A video transmitter of 7 g hangs below a window in a racing quadcopter's top plate, and it needs a carrier that also covers it from above. Measured from the craft's centre toward the tail, the window runs from y = 41 to 70.5 mm and is 28 mm wide. The carrier goes against the plate's underside. Two mounting pads, 4 × 26 mm, meet it from below at x = ±7.5, y = 45 to 71.

The transmitter's socket, 10 mm wide and from y = 54 to 72, rises to 1.7 mm under the plate. Its latch, at y = 68.5, must stay in reach from above, and air must get to the unit, which gives off 2.4 W. An upright tail plate begins at y = 75.75. Full thrust loads the carrier with 0.4 N; the battery rests on the top plate alone. The antenna is close by, so nothing here may screen it. One per craft makes 1,000 a year.

The load is tiny, so room and radio settle this part. Phenolic laminate doesn't conduct and leaves the antenna alone. At 1.5 mm thick it leaves 0.2 mm over the socket, and the tape that holds it comes out of that: it must be thin, 0.05 mm, which leaves 0.15 mm. Sheet sold as 1.5 mm can be that much too thick, so measure it and use none over 1.6 mm, which still clears the socket by 0.05 mm.

The plate is a routed rectangle, 24 × 41 mm, from y = 34 to 75. It is longer than the window, so it overlaps the top plate by 7 mm in front and at least 4.5 mm behind, or 3 mm where the opening cuts in, and is taped there. Its rear edge stops 0.75 mm short of the tail plate.

An opening runs from y = 44 to 72. Its first 10 mm let air through, as the socket lies close under the rest; more air passes on each side of the plate, where the window is 2 mm wider. The opening starts 6.2 mm wide and grows to 9.6 mm over the latch, where a pick has to reach in. On each side at least 7.2 mm of sheet remains, which takes the full width of a mounting pad. The corners are rounded to suit the cutter.

The model, in CadQuery:

```python
"""Transmitter guard."""

import cadquery as cq

PLATE_T = 1.5
SHELF_W, SHELF_Y = 24, (34, 75)
SHELF_WINDOW = [(3.1, 44), (3.3, 60), (4.8, 67), (4.8, 72)]


def both_sides(half):
    """An outline from its half at +x."""
    return half + [(-x, y) for x, y in reversed(half) if x]


window = (
    cq.Workplane("XY")
    .polyline(both_sides(SHELF_WINDOW))
    .close()
    .extrude(PLATE_T)
    .edges("|Z")
    .fillet(1.2)
)

plate = (
    cq.Workplane("XY", origin=(0, sum(SHELF_Y) / 2, 0))
    .rect(SHELF_W, SHELF_Y[1] - SHELF_Y[0])
    .extrude(PLATE_T)
    .edges("|Z")
    .fillet(2)
    .cut(window)
)

result = plate
```
